A hand chain must not jump off the wheel it drives, even when it is jerked or pulled from the side. This guide keeps it on, inside the wheel's sheet-steel cover.

Heights count from the side plate behind the wheel:

- Wheel: 126 mm over the rim, between 30 and 64 mm.
- Chain: 5 mm wire. Links standing on edge reach a radius of 64.8 mm.
- The chain lies over the top half of the wheel, and both strands hang down at a radius of 56 mm.
- The cover's flat inside face is at 67.5 mm, and the guide is fixed to it for good.
- Another cover behind the wheel reaches 26 mm.
- Strands may come in at a slant.

A link can only leave the wheel if its wire finds room outside the rim. So I lay a band round the top half with 4 mm between it and the rim, less than the 5 mm wire. Links on edge still pass with about 2 mm to spare.

The band is a strip of 2 mm DC01, cut by laser and rolled, about 250 mm long. It is 40 mm wide: from the cover's face, where it is welded, to 1.5 mm short of the cover behind, so it overlaps the wheel on both sides. DC01 rolls and welds easily and matches the sheet it joins.

Both ends run straight for 3 mm past the half circle and then flare outward through 40 degrees on a 20 mm radius. A strand that comes in at a slant meets a smooth mouth there and not a cut edge.

The model, in OpenSCAD:

```openscad
// Chain guide. A band welded into the wheel cover, nearer to the rim than the hand chain's wire is thick; its ends flare.
// Z = 0 is the free edge, 27.5 mm from the side plate's face; the edge at Z = 40 is welded to the cover. The wheel's axis is Z.
// GUIDE_AT counts from midway between the hoist's two side plates, 25 mm behind that face.

$fn = 192;

GAP = 40;
PLATE_T = 5;
FACE = GAP / 2 + PLATE_T;
COVER_T = 1.5;
BRAKE_COVER_H = 26;
WHEEL_COVER_H = 69;
GUIDE_T = 2;
GUIDE_GAP = 4;
GUIDE_LEG = 3;
MOUTH_R = 20;
MOUTH_ANGLE = 40;
HAND_WHEEL_D = 126;
GUIDE_R = HAND_WHEEL_D / 2 + GUIDE_GAP;
GUIDE_AT = FACE + BRAKE_COVER_H + 1.5;
GUIDE_W = FACE + WHEEL_COVER_H - COVER_T - GUIDE_AT;

function arc(centre, r, from, to) =
    let (n = ceil($fn * abs(to - from) / 360))
    [for (i = [0:n])
        let (a = from + (to - from) * i / n)
        centre + r * [cos(a), sin(a)]];

// One face of the band, t outside GUIDE_R, from the right mouth to the left
function band_face(t) =
    let (x = GUIDE_R + GUIDE_T + MOUTH_R, r = MOUTH_R + GUIDE_T - t)
    concat(
        arc([x, -GUIDE_LEG], r, 180 + MOUTH_ANGLE, 180),
        arc([0, 0], GUIDE_R + t, 0, 180),
        arc([-x, -GUIDE_LEG], r, 0, -MOUTH_ANGLE)
    );

function reversed(points) = [for (i = [len(points) - 1:-1:0]) points[i]];

module guide() {
    linear_extrude(GUIDE_W)
        polygon(concat(band_face(GUIDE_T), reversed(band_face(0))));
}

guide();
```
